Where a servo's lead leaves the case, we need something that keeps splashes out, holds the lead against a 10 N pull and stops it from kinking at the edge.

The lead is a flat ribbon of three 1.2 mm wires, 3.6 × 1.2 mm in all. Put the origin on its axis, in the outer face of the case's end wall, with x outward. The wall is 1 mm thick. Its notch is 3.6 mm high, centred on the lead, 5.4 mm wide at the bottom and 5.0 mm at the top, with the upper corners rounded to 0.6 mm. It is open below until the cover closes it with a flat rim, 1 mm thick like the wall. Behind the rim the cover has a recess 6 mm wide and 0.7 mm deep. Inside, a circuit board begins at x=-2.3.

It is threaded on the lead before the plug is fitted. Oil and grease may reach it. 100,000 a year.

Sealing and gripping both call for something soft that is squeezed, so it is moulded in nitrile rubber, which stands oil and grease.

The neck copies the notch and is 0.15 mm larger all round. When the cover closes, the rubber is pressed against all four sides. The lead runs through three bores of 1.05 mm, 1.2 mm apart and joined by a slit 0.3 mm high. Each bore is 0.15 mm smaller than its wire, and grips over the grommet's whole length. The grommet holds the lead by friction alone, so the 10 N pull has to be tested.

A plain slot of 3.45 × 1.05 mm would not keep splashes out. Its flat sides would bridge the four grooves between the round wires, each about 0.6 mm wide and 0.5 mm deep, and water could creep along them to the board. Between the bores, ridges of rubber fill the grooves down to the slit, where they are less than 0.04 mm wide and the squeezed rubber bulges into them.

A flange of 5.8 × 4.3 mm on each side of the wall keeps the grommet from being pulled out or pushed in. The outer one is 1.2 mm thick. The inner one is 0.9 mm, which leaves about 0.35 mm to the board.

Outside, a nose 2.2 mm long tapers from 5.2 × 3.6 to 4.8 × 2.8 mm, so the lead bends over rubber and not over the wall's edge.

The part in CadQuery (millimetres):

```python
"""Grommet. Its origin is on the lead's axis, in the outer face of the end wall."""

import math
import cadquery as cq

DRAFT = 0.5
WALL = 1
LOWER_SEAM = 1.6
SHUT_OFF = 3
BOARD_T = 0.8
BOARD_Z = 2
WIRE_D = 1.2
LEAD_Z = BOARD_Z + BOARD_T + 0.6
GROMMET_FLANGE, GROMMET_FLANGE_T = (5.8, 4.3), 1.2
GROMMET_NOSE, GROMMET_TIP, GROMMET_NOSE_L = (5.2, 3.6), (4.8, 2.8), 2.2
GROMMET_NECK_W, GROMMET_INNER_T, GROMMET_SQUEEZE = 5, 0.9, 0.15
LEAD_GRIP = 0.15  # each bore is so much smaller than its wire, over the grommet's whole length
LEAD_SLIT = 0.3  # joins the bores; the ridges above and below it fill the grooves between the wires
GROMMET_NECK_H = 2 * (LEAD_Z - LOWER_SEAM)


def lean(height, angle=DRAFT):
    return height * math.tan(math.radians(angle))


def rounded_rect(width, height, radius):
    return cq.Sketch().rect(width, height).vertices().fillet(radius)


def grommet_section(squeeze=0):
    """The grommet's notch, a little wider at the seam; its neck is larger all round by the squeeze."""
    return (
        cq.Sketch()
        .trapezoid(
            GROMMET_NECK_W + 2 * (lean(GROMMET_NECK_H, SHUT_OFF) + squeeze),
            GROMMET_NECK_H + 2 * squeeze,
            90 - SHUT_OFF,
        )
        .vertices(">Y")
        .fillet(0.6 + squeeze)
    )


flange = (
    cq.Workplane("YZ")
    .placeSketch(rounded_rect(*GROMMET_FLANGE, 0.9))
    .extrude(GROMMET_FLANGE_T)
    .faces(">X")
    .edges()
    .fillet(0.4)
)
nose = (
    cq.Workplane("YZ", origin=(GROMMET_FLANGE_T, 0, 0))
    .placeSketch(
        rounded_rect(*GROMMET_NOSE, 0.7),
        rounded_rect(*GROMMET_TIP, 0.7).moved(cq.Location(cq.Vector(0, 0, GROMMET_NOSE_L))),
    )
    .loft()
)

# Neck and inner flange
neck_l = WALL + lean(GROMMET_FLANGE[1])
inner_plane = cq.Workplane("YZ", origin=(-neck_l, 0, 0))
neck = inner_plane.placeSketch(grommet_section(GROMMET_SQUEEZE)).extrude(neck_l)
inner_flange = (
    cq.Workplane("YZ", origin=(-neck_l - GROMMET_INNER_T, 0, 0))
    .placeSketch(rounded_rect(*GROMMET_FLANGE, 0.4))
    .extrude(GROMMET_INNER_T)
)

bore_l = GROMMET_FLANGE_T + GROMMET_NOSE_L
bores = (
    cq.Workplane("YZ")
    .rarray(WIRE_D, 1, 3, 1)
    .circle((WIRE_D - LEAD_GRIP) / 2)
    .extrude(bore_l, both=True)
)
slit = cq.Workplane("YZ").rect(2 * WIRE_D, LEAD_SLIT).extrude(bore_l, both=True)

result = flange.union(nose).union(neck).union(inner_flange).cut(bores.union(slit))
```
